- The link between shoulder and elbow of a robot arm that lifts 2 kg.
- Datum: the shoulder axis, on the face of its output hub.
- Hubs: one at the shoulder and one at the elbow, 280 mm away, with parallel axes and both on the same side of the link. Each is 70 mm across, with four M6 threads on a 50 mm circle at 45 degrees and a 6 mm dowel 25 mm from the axis, in the direction from shoulder to elbow.
- The housings round the hubs, up to 134 mm across, end 4 mm behind the hub faces and turn against the link.
- Torque at either hub: 70 N m rated, 140 peak. The forearm hangs to one side and twists the link with about 10 N m.
- A sheet lid and a round plastic cap will close the outer side; they need M4 threads.
- Weight loads the shoulder. Indoors; one a year.

Both hubs lie on one side, so a single plate can carry them, with its pockets open to the other. I mill it from 32 mm 6061. Discs of 128 and 104 mm surround the hubs, joined by an 84 mm wide beam.

Each hub enters a 2 mm recess, which centres it and still leaves 2 mm between link and housing. The floor under the screws is 11 mm thick.

Two pockets leave a 5 mm web between rims 10 mm wide. At peak the rims carry 140 N m / 0.074 m = 1.9 kN over 320 mm², or 6 MPa, so the depth serves stiffness. The lid, screwed along the rims, closes the channel against twist. A 6 mm wall between the pockets ties the rims together.

The lid's threads stand in the rims, and the cap's two in the edge of the large disc, whose 12 mm wall holds their full depth. A dimple at the elbow end marks that joint's zero.

The model, in build123d:

```python
"""Upper arm. X runs from the shoulder to the elbow; z = 0 is the face toward both. The hub faces, and with them the brief's datum, lie at z = 2."""

import math
from types import SimpleNamespace
from build123d import *

X, Y, Z = Vector(1, 0, 0), Vector(0, 1, 0), Vector(0, 0, 1)
UP = (Align.CENTER, Align.CENTER, Align.MIN)
DOWN = (Align.CENTER, Align.CENTER, Align.MAX)
SIDES = (-1, 1)


def ring(pcd, count, z=0.0, start=0.0):
    """Points evenly spaced on a bolt circle about Z."""
    angles = [math.radians(start + 360 * k / count) for k in range(count)]
    return [(pcd / 2 * math.cos(a), pcd / 2 * math.sin(a), z) for a in angles]


def both(value):
    return (-value, value)


PITCH = {2.5: 0.45, 3: 0.5, 4: 0.7, 5: 0.8, 6: 1.0, 8: 1.25, 20: 1.5}  # M20 is the thread of glands and lead sockets
CLEAR = {2.5: 2.9, 3: 3.4, 4: 4.5, 5: 5.5, 6: 6.6, 8: 9.0}
DRILL_POINT = 0.3  # height of a 118 degree point, in diameters
GRIP = 0.008  # interference of a bearing's tight ring (k5, N7)
BOND = 0.02  # play of a seat whose ring is bonded in
DOWEL_FIT = 0.02  # dowel holes: under size where the pin stays, over size where it parts
LEAD_IN = 0.5
WITNESS_D, WITNESS_DEEP, WITNESS_IN = 2, 0.8, 3  # the dimples by which an axis is zeroed, and how far from their edge


def joint_size(**sizes):
    """A joint cartridge, with its levels worked out. The output face is z = 0 and the motor lies toward -z."""
    j = SimpleNamespace(**sizes)
    j.nose_z = -4
    j.roller_z = j.nose_z - j.retainer_t
    j.case_z = j.roller_z + 2
    j.clamp_z = j.roller_z - j.roller[2]
    j.seat_z = j.clamp_z - j.clamp_t  # the face that bears on the housing round the hub, and the foot of the flexspline
    j.spline_z = j.seat_z - j.cup_l
    j.motor_z = j.spline_z - j.spline_t
    j.front_z = j.motor_z - j.front_wall
    j.stator_z = j.front_z - j.ball[2] - 1
    j.shield_z = j.stator_z - j.stator[2] - j.stator_gap
    j.rear_z = j.shield_z + 2
    j.brake_z = j.rear_z - j.ball[2] - j.lip
    j.standoff_z = j.brake_z - (j.brake[1] if j.board_on_brake else 0)
    j.board_z = j.standoff_z - j.standoff
    j.tail_z = j.board_z + 3
    j.rotor_z = j.stator_z - (j.stator[2] - j.rotor_l) / 2
    j.wave_z = j.spline_z + j.wave_hub
    j.rear_seat = j.ball[1] + (-GRIP if j.located else BOND)
    j.cup_pins = ring(j.cup_pcd, 3, j.seat_z - j.boss[1]) if j.pinned else []
    j.spline_pins = ring(j.stack_pcd, 3, j.spline_z) if j.pinned else []
    return j


LARGE = joint_size(
    name="Large", ratio=160, hub=70, face_pcd=50, face_m=6, face_thread=11, recess=(31.5, 5), dowel=(6, 12, 7),
    flange=116, body=92, mount_pcd=104, mount_m=5, mount_l=30, retainer_l=12, retainer_sink=5.4, retainer_t=10, seal=(78, 5), roller=(60, 90, 13), race=73, shoulder=82,
    clamp_t=4, cup=63, cup_l=24, boss=(40, 6, 20), cup_pcd=30, cup_m=6, cup_screw=20,
    spline=85, spline_t=10, pilot=(67, 3), stack_pcd=75, stack_m=4, stack_l=75, wave_hub=5, wave_bore=11, wave_m=4, lock_washer=(14.2, 1),
    ball_name="6001", ball=(12, 28, 8), ball_ring=17.1, lip_d=23, lip=3, front_wall=4, stator_gap=5, stator=(60, 34, 28), rotor_bore=16, rotor_l=18,
    tail_d=11, flat=1.0, brake=(56, 16), brake_pcd=46, brake_m=3, brake_l=25, brake_flat=20, standoff=8, board_on_brake=True, pinned=True, located=True,
    lead_r=24.5, sleeve=(7, 5.5), wire=2.2, magnet_name="Encoder magnet", magnet=(6, 2.5))
SOCKET = 2  # depth of a link's recess over the output hub
UPPER_ARM_L = 280
ARM = SimpleNamespace(t=32, root=128, end=104, w=84, floor=13, web=5, rim=12, blend=12, cap=42)
ARM_BAYS = ((62, 144), (150, 232))
ARM_LID_SCREWS = [(x, y) for x in (88, 147, 206) for y in both(37)] + [(UPPER_ARM_L + x, y) for x, y, _ in ring(92, 6) if x > -40]


def mouths(points, out):
    return Locations(*[Location(Plane(p, z_dir=out)) for p in points])


def drilled(points, out, d, depth):
    """Plain holes or round pockets that open toward out."""
    with mouths(points, out):
        Cylinder(d / 2, depth, align=DOWN, mode=Mode.SUBTRACT)


def pointed(points, out, d, depth):
    """Blind holes that end in the drill's point."""
    drilled(points, out, d, depth)
    with mouths([Vector(p) - out * depth for p in points], -out):
        Cone(d / 2, 0, DRILL_POINT * d, align=UP, mode=Mode.SUBTRACT)


def tapped(points, out, m, depth):
    """Blind threads, with two pitches of core hole below them."""
    pointed(points, out, round(m - PITCH[m], 1), depth + 2 * PITCH[m])
    drilled(points, out, m, depth)


def recessed(point, out, d, depth):
    """A pilot bore with its lead-in."""
    drilled([point], out, d, depth)
    with mouths([point], out):
        Cone(d / 2 - LEAD_IN, d / 2 + LEAD_IN, 2 * LEAD_IN, align=DOWN, mode=Mode.SUBTRACT)


def witness(point, out):
    """One of two dimples that stand side by side when an axis is at zero."""
    pointed([point], out, WITNESS_D, WITNESS_DEEP)


def pad(xs, ys, zs, radius, mode=Mode.ADD):
    """A block or pocket with its upright corners rounded."""
    with BuildSketch(Plane.XY.offset(min(zs))) as outline, Locations((sum(xs) / 2, sum(ys) / 2)):
        RectangleRounded(abs(xs[1] - xs[0]), abs(ys[1] - ys[0]), radius)
    extrude(outline.sketch, abs(zs[1] - zs[0]), mode=mode)


def face_screws(j, z=0.0, x=0.0):
    return [(x + px, py, z) for px, py, _ in ring(j.face_pcd, 4, start=45)]


def hub_socket(j, z, thick, x=0.0):
    """What a link has where it is bolted to an output hub below it: recess, four holes and the dowel's hole."""
    recessed((x, 0, z), -Z, j.hub, SOCKET)
    drilled(face_screws(j, z, x), -Z, CLEAR[j.face_m], thick)
    drilled([(x + j.face_pcd / 2, 0, z)], -Z, j.dowel[0] + DOWEL_FIT, thick)


def arm_outline(grow=0.0):
    with BuildSketch() as sketch:
        Circle(ARM.root / 2 + grow)
        with Locations((UPPER_ARM_L, 0)):
            Circle(ARM.end / 2 + grow)
        Rectangle(UPPER_ARM_L, ARM.w + 2 * grow, align=(Align.MIN, Align.CENTER))
        fillet([v for v in sketch.vertices() if abs(abs(v.Y) - ARM.w / 2 - grow) < 0.01], ARM.blend - grow)
    return sketch.sketch


def cap_screws(r):
    return [((0, side * r, ARM.t / 2), Y * side) for side in SIDES]


with BuildPart() as arm:
    extrude(arm_outline(), ARM.t)
    for x, d in ((0, ARM.root), (UPPER_ARM_L, ARM.end)):
        drilled([(x, 0, ARM.t)], Z, d - 2 * ARM.rim, ARM.t - ARM.floor)
        hub_socket(LARGE, 0, ARM.floor, x)
    for bay in ARM_BAYS:
        pad(bay, both(ARM.w / 2 - 10), (ARM.web, ARM.t), 10, Mode.SUBTRACT)
    tapped([(x, y, ARM.t) for x, y in ARM_LID_SCREWS], Z, 4, 9.5)
    for point, out in cap_screws(ARM.root / 2):
        tapped([point], out, 4, 8.2)
    witness((UPPER_ARM_L + ARM.end / 2, 0, WITNESS_IN), X)

result = arm.part
```
